This part carries the left track of a small indoor robot, 60,000 a year, and mounts on the body's side at x = 17.8 mm (x from the robot's middle, y rearward from mid-wheelbase, z from the floor), with body pilots at (y, z) = (-20.8, 8.3), (-20.8, 23.3) and (41.7, 8.3). It holds a 12 x 10 gear motor on y -35, z 16, face at x 33.6, M1.6 holes 9 apart, inside a 20 mm sprocket bore, which widens to 21.9 mm at the sprocket's inner end, x 24; a 3 mm idler axle at y 35, z 16, from x 19.3, its outer end borne and shut in by a cap in the fender, the idler's hub starting at 26.8 and its rim at 24; and two 18.4 mm cell ends at y ±9.3, z 15.8, reaching x 34.2 with their foam pad. Track teeth pass 12.4 above and below the axles and guide horns run from x 36.3; a fender screws down at z 28.7, x 14.9, y ±16.6, a motor cover 8.4 above and below the motor's axis, and each wheel may take 25 N.

Nearly everything here points along the axles, so I draw the part from the mould that way, in ABS. The base is a 2 mm plate with round ends of 12.6 mm radius.

A tube with 1.2 mm walls holds the gearbox and ends in a wall for the two M1.6 screws. At its end it is 14.6 x 12.6 mm, which fits the sprocket's bore.

The pocket for the cells also has 1.2 mm walls. Its underside lies about 11 mm below the axle line, so the track's teeth pass freely and slide on it only when pushed up. It ends at x = 35.4, clear of the horns.

The axle is pressed into a 6.4 mm post with a blind end. If the post took the whole 25 N at the track's middle, x = 35.5, the moment at its root would be 25 x 15.7 = 390 N mm, or 16 MPa, which ABS carries.

Two lugs reach inward for the fender's screws, whose pilots need a slide from above.

The model, in build123d:

```python
"""Left frame."""

import functools
import math
from build123d import *

X, Y, Z = Vector(1, 0, 0), Vector(0, 1, 0), Vector(0, 0, 1)
SIDES = (1, -1)
FAR = 200  # longer than any piece
DRAFT, DEEP_DRAFT = 1, 0.6
THIN_WALL = 1.2
GAP = 0.1  # seam between two mouldings
GRIP = 0.05  # the axle's push fit takes out rattle only; the cap in the fender shuts the axle in
FOAM_T, FOAM_SQUEEZE = 1, 0.3
PILOT, PILOT_L, CLEAR = 1.6, 5.6, 2.3
BOSS = 4.4
TOWER = 6.6
AXLE_Y = 35
AXLE_Z = 16
POD_IN = 17.8
RING_Z = 17
COVER_R = 11.6
COVER_SCREW_Z = 8.4
HUB_D = 6
FRAME_T, FRAME_R = 2, 12.6
MOTOR_W = 12
MOTOR_H = 10
MOTOR_FACE = 33.6
MOTOR_BOSS = 4
MOTOR_HOLES = 9
AXLE_D = 3
AXLE_FROM = 19.3
POST_END = 26.5
LUG_X, LUG_Y, LUG_H = 14.9, 16.6, 4.8
LUG_Z = AXLE_Z + FRAME_R + GAP
FRAME_SCREWS = [(-20.8, 8.3), (-20.8, 23.3), (41.7, 8.3)]
CELL_D = 18.4
CELL_Y = 9.3
CELL_Z = 15.8
PACK_L = 67
CELL_PLAY = 0.2


def tan(degrees):
    return math.tan(math.radians(degrees))


def pins(spots, way, d, length, draft=DRAFT, mode=Mode.ADD):
    """Round bosses from each spot along way, d across at the spot and narrowing by the draft."""
    with Locations(*[Plane(spot, z_dir=way) for spot in spots]):
        foot = (Align.CENTER, Align.CENTER, Align.MIN)
        if draft:
            Cone(d / 2, d / 2 - length * tan(draft), length, align=foot, mode=mode)
        else:
            Cylinder(d / 2, length, align=foot, mode=mode)


def holes(spots, way, d, length, draft=0):
    pins(spots, way, d, length, draft, Mode.SUBTRACT)


def ribs(spots, way, size, length, draft=DRAFT, mode=Mode.ADD):
    """Oblong ribs from each spot along way; size is across x first, or across y for a rib along x."""
    for spot in spots:
        with BuildSketch(Plane(spot, Y if abs(way.X) else X, way)) as foot:
            Rectangle(*size)
        extrude(foot.sketch, length, dir=way, taper=draft, mode=mode)


def at_x(x, spots):
    return [(x, y, z) for y, z in spots]


def at_z(z, spots):
    return [(x, y, z) for x, y in spots]


WHEELS, RINGS = [[(y, z) for y in (-AXLE_Y, AXLE_Y)] for z in (AXLE_Z, RING_Z)]
COVER_SCREWS = [(-AXLE_Y, AXLE_Z + s * COVER_SCREW_Z) for s in SIDES]
MOTOR_SCREWS = [(-AXLE_Y + s * MOTOR_HOLES / 2, AXLE_Z) for s in SIDES]
FENDER_SCREWS = [(LUG_X, s * LUG_Y) for s in SIDES]


def frame_rooms(start, wall=0):
    """The rooms of the gear motor and of the pack's end, from x = start, with a wall round them."""
    play = 2 * (GAP + wall + (MOTOR_FACE - start) * tan(DEEP_DRAFT))
    with BuildPart() as rooms:
        with BuildSketch(Plane.YZ.offset(start)):
            with Locations(WHEELS[0]):
                RectangleRounded(MOTOR_W + play, MOTOR_H + play, 0.35 + wall)
        extrude(amount=MOTOR_FACE + wall - start, taper=DEEP_DRAFT)
        with BuildSketch(Plane.YZ.offset(start)):
            with Locations((0, CELL_Z)):
                SlotCenterToCenter(2 * CELL_Y, CELL_D + play + 2 * (CELL_PLAY - GAP))
        extrude(amount=PACK_L / 2 + FOAM_T - FOAM_SQUEEZE + wall - start, taper=DEEP_DRAFT)
    return rooms.part


@functools.cache
def make_left_frame():
    outer = POD_IN + FRAME_T
    with BuildPart() as frame:
        with BuildSketch(Plane.YZ.offset(POD_IN)):
            with Locations((0, AXLE_Z)):
                SlotCenterToCenter(2 * AXLE_Y, 2 * FRAME_R)
        extrude(amount=FRAME_T)
        # pilot for the motor cover
        with BuildSketch(Plane.YZ.offset(POD_IN)):
            with Locations(WHEELS[0]):
                Circle(COVER_R - THIN_WALL - GAP)
                Rectangle(FAR, 2 * COVER_SCREW_Z - TOWER - 2 * GAP, mode=Mode.INTERSECT)
        extrude(amount=-0.8)
        # tube that carries the gear motor inside the sprocket, and pocket for the end of the pack, whose smooth underside is the track's skid
        add(frame_rooms(outer, THIN_WALL))
        add(frame_rooms(POD_IN - 1), mode=Mode.SUBTRACT)
        holes(at_x(MOTOR_FACE, WHEELS[:1]), X, MOTOR_BOSS + 0.2, THIN_WALL)
        holes(at_x(MOTOR_FACE, MOTOR_SCREWS), X, 1.8, THIN_WALL)
        pins(at_x(outer, COVER_SCREWS), X, BOSS - 0.2, PILOT_L - 1)
        ribs(at_x(outer, [(y, (z * 3 + AXLE_Z) / 4 + math.copysign(0.6, z - AXLE_Z)) for y, z in COVER_SCREWS]), X, (3.4, 2), PILOT_L - 1)
        holes(at_x(POD_IN, COVER_SCREWS), X, PILOT, PILOT_L, DEEP_DRAFT)
        # post of the idler's axle
        pins(at_x(outer, WHEELS[1:]), X, HUB_D + 0.4, POST_END - outer)
        holes(at_x(AXLE_FROM, WHEELS[1:]), X, AXLE_D - GRIP, POST_END)
        holes(at_x(POST_END, WHEELS[1:]), -X, AXLE_D + 0.2, 2.7, 2.5)  # lead-in
        # lugs for the fender and holes for the chassis screws
        ribs([(POD_IN, y, LUG_Z - LUG_H / 2) for _, y in FENDER_SCREWS], -X, (BOSS - 0.2, LUG_H), POD_IN - LUG_X + BOSS / 2, DEEP_DRAFT)
        holes(at_z(LUG_Z, FENDER_SCREWS), -Z, PILOT, PILOT_L)
        holes(at_x(POD_IN, FRAME_SCREWS), X, CLEAR, FRAME_T)
    return frame.part


result = make_left_frame()
```
